- A cover for the screwed joint between a robot's cast elbow and its forearm. It hides 18 countersunk screws and leaves no dirt trap. An O-ring inside already seals the joint.
- Datum: the shoulder where the Ø116 casting steps down.
- From 0 to 14 mm the surface is Ø113. The screw heads lie 0.2 mm below it.
- From 14 to 15.5 mm there is a groove with a Ø89 floor, and beyond it a Ø92 rim.
- It goes on over the forearm's free end, whose widest point is Ø94, and must come off again for service.
- It may stand at most 1 mm proud of the casting.
- People touch it; it is wiped clean. 800 a year.

It has to stretch over Ø94, grip Ø113 and come off undamaged, so I mould it in silicone as one ring with an inward lip.

The sleeve's bore is Ø112 on a Ø113 seat, enough to hold it without glue. With a free outside of Ø116 its wall is 2 mm, and once stretched it stands about 0.5 mm proud of the casting.

The lip is 1.5 mm thick and fills the groove. Its bore is Ø88, so it sits tight on the Ø89 floor and stretches by 7 % to pass Ø94. Behind the Ø92 rim it can't creep along the arm.

The outer edge is rounded by 2 mm on the forearm side and by 0.5 mm at the casting, where a larger radius would open a groove for dirt.

The part in build123d (millimetres):

```python
"""Elbow collar."""

import math
from dataclasses import dataclass
from functools import cache
from build123d import *

SHOULDER_HEIGHT = 165
UPPER_ARM = 608
FOREARM = 566
TOOL_REACH = 113
UPPER_LEAN = -43  # from upright, toward +x
FOREARM_LEAN = 47
PIN_ANGLE = 240  # of the tool flange's pin hole, from +y about +x
SEAM = 0.5  # running gap between a housing and the next neck
FLAT_PLAY = 0.08  # off the rotor shaft's flats, which only drive: the round seat between them centres each hub
BAND, BAND_GRIP = 1.5, 0.5  # depth of the step a band sits in, also the lip's thickness; and how far the band is stretched, on the radius
SLANT = 20  # of the cap's seam
SEAL_STEP = 0.5
SEAL_PLAY = 0.1
DOWEL_D, DOWEL_LENGTH = 3, 10
GEAR_FACE = 5  # where the circular spline meets the output flange
SEAL_WIDTH, SEAL_LIP = 4, 1.5
BEARING_WIDTH = 7
SHIM = 1  # behind the rear bearing, which takes the wave generator's thrust
PLATE = 6
PLATE_FLOOR = 1.5
BRACKET, SPACER, BOARD = 5, 5, 1.6  # thicknesses
READ_HEAD, READ_GAP = 3.5, 0.5
GROMMET_LIP = 1.5
TOOL_MOUTH = 22
THIN_WIRE, FINE_WIRE, PAIR = 1.4, 0.9, (-1, 1)
WIRE = 2.4


@dataclass(frozen=True)
class Gauge:
    """One weight of harness: two power leads with the four-core lead between them."""

    wire: float
    bend: float
    plug: str
    upright: str
    grommet: str
    board_bore: float

    pitch = property(lambda g: (g.wire + WIRE) / 2 + 0.3)
    grommet_d = property(lambda g: g.board_bore + 2 * GROMMET_LIP)


TRUNK = Gauge(3.6, 11, "Trunk plug", "Upright trunk plug", "Trunk grommet", 22)  # 5 mm2, from the base to the elbow's board
BRANCH = Gauge(WIRE, 8, "Harness plug", "Upright plug", "Grommet", 18)  # 2 mm2, to the wrist


@dataclass(frozen=True)
class Size:
    """One size of joint. Its pieces stand along z from the housing's output end, with the side port toward +x."""

    name: str
    d: float  # barrel
    centre: float  # of the side port, along the barrel
    port: float  # from the barrel's axis to the port's shoulder
    band: float
    blend: float
    seam: float  # of the cap, above the centre
    cap_rows: tuple  # the cap's profile above the centre: x and z on the far side, x and z on the port side
    cap_circle: float
    cap_angles: tuple
    port_d: float
    screw: float  # in the gear
    neck_screw: float  # in the coupling
    screws: int  # in the coupling
    screw_line: float  # of these, from the neck's end
    pin: tuple  # that clocks the coupling: diameter, length
    screw_lengths: tuple  # coupling, gear, output
    mouth_d: float
    gear: int
    gear_d: float
    gear_circle: float
    spline_d: float
    spline_circle: float
    spline_width: float
    flex_d: float
    flex_flange: float
    roller_width: float
    gear_rings: tuple  # mean diameters of the O-rings at the circular spline and at the flexspline
    flange_floor: float
    tube_d: float
    tube_bearing_d: float
    shaft_bore: float
    nose_d: float
    nose_seal_d: float
    drive_d: float  # under the wave generator and the brake
    flats: float  # across those in the two hubs
    clip: tuple  # groove diameter, thickness
    journal_d: float
    seal_d: float
    bearing_d: float
    rotor_d: float
    stator_d: float
    stack: float
    winding: float
    chamber_d: float
    plate_circle: float
    ear: float
    ear_angles: tuple
    brake_d: float
    brake_height: float
    foot: float  # width of the bracket's feet
    spacer_circle: float
    board_d: float
    window: float  # above the centre
    rating: tuple  # N m rated (the motor through the gear, within its average-torque limit), N m peak, degrees a second
    bore_gauge: Gauge
    port_gauge: Gauge
    motor: str
    motor_plug: str
    motor_mouth: float  # radius of its front
    lead: float  # of the motor, over its insulation: 3.3, 2 and 0.75 mm2
    notch: float  # for the three leads, in the brake plate
    brake: str  # through the gear it holds at least 1.5 times the load, and slips at the gear's peak torque
    grams: tuple  # the gear's five parts; stator, rotor; brake, disc

    r = property(lambda s: s.d / 2)
    neck = property(lambda s: s.band - SEAM)
    neck_d = property(lambda s: s.d - 2 * BAND)
    spigot = property(lambda s: s.band + 3.5)
    land = property(lambda s: s.band - 1.6)  # depth of a neck's bore before its ramp
    tip_d = property(lambda s: s.port_d - 2 * SEAL_STEP - SEAL_PLAY)  # of a spigot, at its O-ring
    pin_depth = property(lambda s: s.pin[1] + 1 - (s.neck_d - s.port_d) / 2)  # in the spigot
    pin_notch = property(lambda s: 1.5 * s.pin[0] + 0.5)  # its depth in the neck's end
    offset = property(lambda s: s.centre + s.band + s.port)  # between the axes of two coupled joints
    spline_end = property(lambda s: GEAR_FACE + s.spline_width)
    roller_end = property(lambda s: s.spline_end + 1 + s.roller_width)
    gear_seat = property(lambda s: s.roller_end + s.flex_flange)
    cam_end = property(lambda s: s.spline_end + 4)
    front_bearing = property(lambda s: s.gear_seat + SEAL_LIP + SEAL_WIDTH + 0.5)
    web_top = property(lambda s: s.front_bearing + BEARING_WIDTH)
    stator_seat = property(lambda s: s.web_top + 1.5 + s.winding)
    plate_seat = property(lambda s: s.stator_seat + s.stack + s.winding + 2.5)
    plate_top = property(lambda s: s.plate_seat + PLATE)
    rear_bearing = property(lambda s: s.plate_top - PLATE_FLOOR - SHIM - BEARING_WIDTH)
    hub_start = property(lambda s: s.plate_top - 2)
    hub_end = property(lambda s: s.plate_top + s.brake_height + 0.5)
    shaft_end = property(lambda s: s.hub_end + 4)
    bracket = property(lambda s: s.plate_top + s.brake_height + 11)
    ring_top = property(lambda s: s.bracket - READ_HEAD - READ_GAP)
    board = property(lambda s: s.bracket + BRACKET + SPACER)
    shaft_flats = property(lambda s: s.flats - FLAT_PLAY)
    rotor_seat_d = property(lambda s: s.journal_d + 3)
    brake_circle = property(lambda s: s.brake_d - 7)
    foot_circle = property(lambda s: (s.brake_d + 2 + s.board_d) / 2)
    head_circle = property(lambda s: s.nose_d + 27)
    riser = property(lambda s: s.chamber_d / 2 - 4.5)  # radius at which the harness passes the brake
    leg_circle = property(lambda s: 0.8 * s.board_d - 20)

    def rim(self, x):
        """Height of the housing's slanted rim at x."""
        return self.centre + self.seam + x * math.tan(math.radians(SLANT))


LARGE = Size(
    name="Large", d=150, centre=87, port=81, band=18, blend=8, seam=56,
    cap_rows=((-74.3, 48, 74.8, 86), (-71, 64, 74.2, 89.5), (-63, 77, 72, 91.8), (-50, 85.5, 66, 92.8), (-32, 91, 56, 93.6), (-10, 93.8, 38, 94.2), (10, 94.3, 22, 94.3)),
    cap_circle=134, cap_angles=(30, 90, 150, 210, 270, 330),
    port_d=135, screw=5, neck_screw=5, screws=18, screw_line=10.5, pin=(4, 12), screw_lengths=(12, 35, 40), mouth_d=143,
    gear=32, gear_d=142, gear_circle=132, spline_d=110, spline_circle=100, spline_width=14, flex_d=80, flex_flange=4, roller_width=22, gear_rings=(88, 123), flange_floor=-14,
    tube_d=25, tube_bearing_d=32, shaft_bore=28, nose_d=32, nose_seal_d=42, drive_d=38, flats=35, clip=(36, 1.75), journal_d=40, seal_d=47, bearing_d=52,
    rotor_d=76, stator_d=120, stack=25, winding=7, chamber_d=141, plate_circle=131, ear=20, ear_angles=(60, 120, 240, 300),
    brake_d=90, brake_height=24, foot=26, spacer_circle=102, board_d=112, window=36, bore_gauge=TRUNK, port_gauge=TRUNK,
    rating=(280, 430, 180), motor="48 V 1150 W, 3.6 N m rated, 7 N m peak", motor_plug="Large motor plug", motor_mouth=51.5, lead=3.8, notch=14,
    brake="48 V 10 W, 4.2 N m", grams=((225, 400, 340, 800, 830), (1000, 380), (540, 110)))
MEDIUM = Size(
    name="Medium", d=116, centre=64, port=66, band=11, blend=7, seam=49,
    cap_rows=((-57.2, 51, 57.8, 74), (-56, 72, 57.3, 79), (-54.5, 82, 56, 83), (-49, 87.5, 51, 86), (-38, 91, 38, 89), (-26, 92.5, 16, 91.8), (-16, 92.6, -4, 92.6)),
    cap_circle=102, cap_angles=(35, 140, 250),
    port_d=103, screw=4, neck_screw=3, screws=18, screw_line=6, pin=(DOWEL_D, DOWEL_LENGTH), screw_lengths=(10, 30, 30), mouth_d=111,
    gear=25, gear_d=110, gear_circle=102, spline_d=85, spline_circle=77, spline_width=10, flex_d=61, flex_flange=3, roller_width=18, gear_rings=(68, 94), flange_floor=-10,
    tube_d=20, tube_bearing_d=27, shaft_bore=22, nose_d=25, nose_seal_d=32, drive_d=28, flats=26, clip=(26.6, 1.5), journal_d=30, seal_d=37, bearing_d=42,
    rotor_d=56, stator_d=90, stack=20, winding=6, chamber_d=109, plate_circle=100, ear=14, ear_angles=(90, 205, 305),
    brake_d=72, brake_height=19, foot=20, spacer_circle=80, board_d=88, window=35, bore_gauge=BRANCH, port_gauge=TRUNK,
    rating=(130, 200, 225), motor="48 V 670 W, 1.7 N m rated, 3 N m peak", motor_plug="Motor plug", motor_mouth=41.5, lead=2.8, notch=12,
    brake="48 V 7 W, 2 N m", grams=((115, 170, 145, 400, 400), (500, 200), (290, 60)))
SMALL = Size(
    name="Small", d=94, centre=58.5, port=57.5, band=10, blend=10, seam=33.5,
    cap_rows=((-46.3, 38, 46.8, 54.5), (-45.5, 58, 46.4, 59.5), (-44.6, 67, 45.4, 64.5), (-40, 71.8, 41, 67.6), (-31, 73.8, 29, 71.2), (-21, 74.5, 12, 73.8), (-13, 74.5, -3, 74.5)),
    cap_circle=80, cap_angles=(45, 140, 250),
    port_d=82, screw=3, neck_screw=3, screws=12, screw_line=5, pin=(DOWEL_D, DOWEL_LENGTH), screw_lengths=(10, 25, 25), mouth_d=88,
    gear=17, gear_d=80, gear_circle=74, spline_d=60, spline_circle=54, spline_width=6.5, flex_d=42, flex_flange=2.5, roller_width=15, gear_rings=(47, 67), flange_floor=-9,
    tube_d=15, tube_bearing_d=21, shaft_bore=17, nose_d=20, nose_seal_d=26, drive_d=22, flats=20.4, clip=(21, 1.2), journal_d=25, seal_d=32, bearing_d=37,
    rotor_d=43, stator_d=70, stack=14, winding=4, chamber_d=87, plate_circle=78, ear=10, ear_angles=(90, 205, 305),
    brake_d=54, brake_height=14, foot=16, spacer_circle=60, board_d=68, window=23, bore_gauge=BRANCH, port_gauge=BRANCH,
    rating=(40, 70, 225), motor="48 V 220 W, 0.55 N m rated, 1.1 N m peak", motor_plug="Motor plug", motor_mouth=31.5, lead=2, notch=12,
    brake="48 V 5 W, 0.7 N m", grams=((58, 55, 42, 195, 180), (220, 80), (135, 30)))
ELBOW_LEG = 73
COLLAR_RISE = 5
COLLAR_SEAT = 89  # floor of the groove that holds the collar's lip
HEAD = TOOL_REACH - SMALL.centre - SMALL.band
RING_END = 34
HEAD_PILOT = 2
PORT_HEIGHT = 12
BUTTON_ANGLES = (60, 300)
BUTTON_SEAT = 46
SOCKET_ANGLE = 180
SOCKET_SEAT = 46
SERVICE_LOOP = 7.5  # radius of the turn in each lead, which lets the tool plate lift 50 clear


def section(*corners):
    """Half a section for a revolve about z. A corner is (radius, z); a third value chamfers it or, if negative, rounds it."""
    points = []
    for before, corner, after in zip([corners[-1], *corners], corners, [*corners[1:], corners[0]]):
        here = Vector(*corner[:2])
        if len(corner) > 2 and corner[2] > 0:
            points += [here + (Vector(*other[:2]) - here).normalized() * corner[2] for other in (before, after)]
        else:
            points.append(here)
    face = Face(Wire.make_polygon(points))
    for r, z, radius in (corner for corner in corners if len(corner) > 2 and corner[2] < 0):
        face = face.fillet_2d(-radius, [face.vertices().sort_by_distance((r, z, 0))[0]])
    return Plane.XZ * face


@cache
def make_collar():
    """The band at the forearm's root, which also covers the flange and snaps into its groove."""
    s, top, bore = MEDIUM, MEDIUM.neck + COLLAR_RISE, MEDIUM.neck_d / 2 - BAND_GRIP
    with BuildPart() as collar:
        revolve(section((bore, 0), (s.r, 0, -0.5), (s.r, top, -2), (COLLAR_SEAT / 2 - BAND_GRIP, top), (COLLAR_SEAT / 2 - BAND_GRIP, top - BAND), (bore, top - BAND)), Axis.Z)
    return collar.part


def frame(origin, z, x):
    return Plane(origin, x_dir=x, z_dir=z).location


X, Y, Z = Vector(1, 0, 0), Vector(0, 1, 0), Vector(0, 0, 1)
UPPER_WAY, FOREARM_WAY = Z.rotate(Axis.Y, UPPER_LEAN), Z.rotate(Axis.Y, FOREARM_LEAN)
P1 = Z * SHOULDER_HEIGHT
P2 = P1 + Y * LARGE.offset
P3 = P2 + UPPER_WAY * UPPER_ARM
BEND = P3 - Y * (MEDIUM.centre + MEDIUM.band + ELBOW_LEG)
P4 = BEND + FOREARM_WAY * FOREARM
P5 = P4 + Y * SMALL.offset
P6 = P5 + Z * SMALL.offset
TOOL = frame(P6 + X * (TOOL_REACH - HEAD), X, Y.rotate(Axis.X, PIN_ANGLE))
cables = []


def xyz(vector):
    return [round(v, 4) + 0.0 for v in vector]


def along(place, way=Z):
    return (place * Pos(way)).position - place.position


def run(body, place, *points):
    """Points of a cable as (x, y, z) and direction, in the coordinates of the place."""
    return [(body, (place * Pos(point)).position, along(place, Vector(way).normalized())) for point, way in points]


def cable(d, colour, points):
    cables.append({"d": d, "finish": f"{colour} rubber", "through": [[body, xyz(point), xyz(way)] for body, point, way in points]})


TOOL_PLUGS = RING_END - HEAD_PILOT - SPACER - BOARD
for angle, start, d, leads in (*((angle, BUTTON_SEAT - 16, THIN_WIRE, PAIR) for angle in BUTTON_ANGLES), (SOCKET_ANGLE, SOCKET_SEAT - 14, FINE_WIRE, [k - 2.5 for k in range(6)])):
    r, x, low, high, rise = SERVICE_LOOP, TOOL_MOUTH - 5, PORT_HEIGHT, TOOL_PLUGS - 2.5, 0.5
    for y in leads:
        turn_round = [((x, y, low), -X), ((x - r + y, r, low + rise), Y), ((x, 2 * r - y, low + 2 * rise), X), ((x + r - y, r, low + 3 * rise), -Y), ((x, y, low + 4 * rise), -X)]
        half = (high - low - 4 * rise) / 2
        cable(d, "white", run("tool", TOOL * Rot(0, 0, angle), ((start, y, low), -X), *turn_round, ((x - half, y, high - half), Z), ((x, y, high), X), ((TOOL_MOUTH, y, high), X)))

result = make_collar()
```
